A small air cylinder lies across a robot's base and swings one of its side wings. Its rear eye needs an anchor on an upright plate nearby. This is the right-hand anchor, one a year.

Datum: the axis of the eye's pivot screw, and the middle of the eye's thickness.
- The eye is 8 mm thick. Its pivot is a No. 8 screw running fore and aft, with a 4 mm jam nut behind the eye.
- The plate's outboard face is 10.4 mm outboard of the pivot. Its top edge is 9.7 mm below the pivot.
- An arm of the robot's lift swings up past the pivot on the inboard side. Its outer face is 7.7 mm inboard of the pivot.
- Two No. 8 holes in the plate: 16.0 mm below the pivot, 20.3 and 33.0 mm behind the eye's middle.
- The cylinder pushes with 54 N and pulls with 45 N, across the robot, and tilts a few degrees as it works.

The pivot stands above the plate's top edge and inboard of its outer face, so the anchor has to reach up and over. A small angle does this with one fold: a base on the plate's outer face, and an ear that turns inboard above the edge.

It is laser-cut from 1.6 mm aluminium 5052, folded and tumbled. The ear is 17 mm high, centred on the pivot, so it clears the plate's edge by 1.2 mm. It goes 6 mm beyond the pivot's centre, which leaves 1.7 mm to the lift's arm. Its front face is 8.1 mm behind the eye's middle, which leaves room for half the eye and the jam nut. The base drops to the two bolt holes, which are 4.6 mm square like the rest of the grid.

The cylinder pushes and pulls beside the ear, not in its plane. The offset to the middle of the sheet is 8.9 mm, so 54 N gives 481 N mm. Across the pivot hole 12.6 mm of width remains, and the stress is about 89 MPa, under half of the yield of 193.

The part in CadQuery (millimetres):

```python
"""Cylinder bracket."""

import math
import cadquery as cq

P = 12.7  # hole grid
HOLE = 4.6  # square frame hole
T = 1.6  # sheet
BEND = 1.6  # inside radius
CORNER = 2.0
HALF = P + T  # half a channel's width, and its depth
CLEAR = 4.4  # clearance and pivot hole for No. 8
NUT_H = 4.0
PLAY = 0.1
WHEEL_D = 69.85
AXLE_Z = WHEEL_D / 2
RAIL_BOTTOM = AXLE_Z - HALF
INNER_HOLE_X, OUTER_HOLE_X = 11 * P, 16 * P  # the holes in the rails' flanges
INNER_X, OUTER_X = INNER_HOLE_X + P / 2 + T, OUTER_HOLE_X + P / 2 + T  # the outboard faces of their webs
LIFT_PLATE_X = 7 * P
CRANK_Z = RAIL_BOTTOM + T + 2.5 * P
RAIL_GAP, CLEVIS_Y = OUTER_X - T - INNER_X, 28.5 * P
WING_Y = CLEVIS_Y - RAIL_GAP / 2 - T
HEEL_Y = WING_Y + T + RAIL_GAP
CYLINDER_X = 78.5
CYLINDER_Z = 70.0
CYLINDER_EYE = 8.0
ROD_EYE = 5.4
CYLINDER_Y = HEEL_Y - NUT_H - PLAY - ROD_EYE / 2
BRACKET_Y, BRACKET_BOLT_YS = CYLINDER_Y + CYLINDER_EYE / 2 + PLAY + NUT_H, (32 * P, 33 * P)
BRACKET_EAR, BRACKET_END = 17.0, 6.0  # the height of its ear, and the metal beyond the pin


def make_cylinder_bracket():
    """The right one. x runs up from the pivot's axis, y rearward from the ear's rear face (9.7 mm behind the eye's middle), z inboard from the base's outer face (12 mm outboard of the pivot)."""
    x, low, pin = BRACKET_EAR / 2, CRANK_Z - CYLINDER_Z, LIFT_PLATE_X - CYLINDER_X
    ys = [y - BRACKET_Y - T for y in BRACKET_BOLT_YS]
    outline = [(-x, BEND), (x, BEND), (x, ys[-1] + P / 2), (low - P / 2, ys[-1] + P / 2), (low - P / 2, ys[0] - P / 2)]

    base = (
        cq.Workplane("XY")
        .polyline(outline).close()
        .extrude(T)
        .edges("|Z and (not <Y)").fillet(CORNER)
    )
    holes = cq.Workplane("XY").pushPoints([(low, y) for y in ys]).rect(HOLE, HOLE).extrude(T)
    base = base.cut(holes)

    # the quarter bend between the base and the ear
    mid = math.sqrt(0.5)
    bend = (
        cq.Workplane("YZ")
        .moveTo(-T, T + BEND)
        .threePointArc((BEND - (BEND + T) * mid, (T + BEND) * (1 - mid)), (BEND, 0))
        .lineTo(BEND, T)
        .threePointArc((BEND * (1 - mid), T + BEND * (1 - mid)), (0, T + BEND))
        .close()
        .extrude(x, both=True)
    )

    top = T + pin + BRACKET_END
    ear = (
        cq.Workplane("XZ")
        .polyline([(-x, T + BEND), (x, T + BEND), (x, top), (-x, top)]).close()
        .extrude(T)
        .edges("|Y and >Z").fillet(CORNER)
    )
    pivot = cq.Workplane("XZ").center(0, T + pin).circle(CLEAR / 2).extrude(T)
    ear = ear.cut(pivot)

    return base.union(bend).union(ear)


result = make_cylinder_bracket()
```
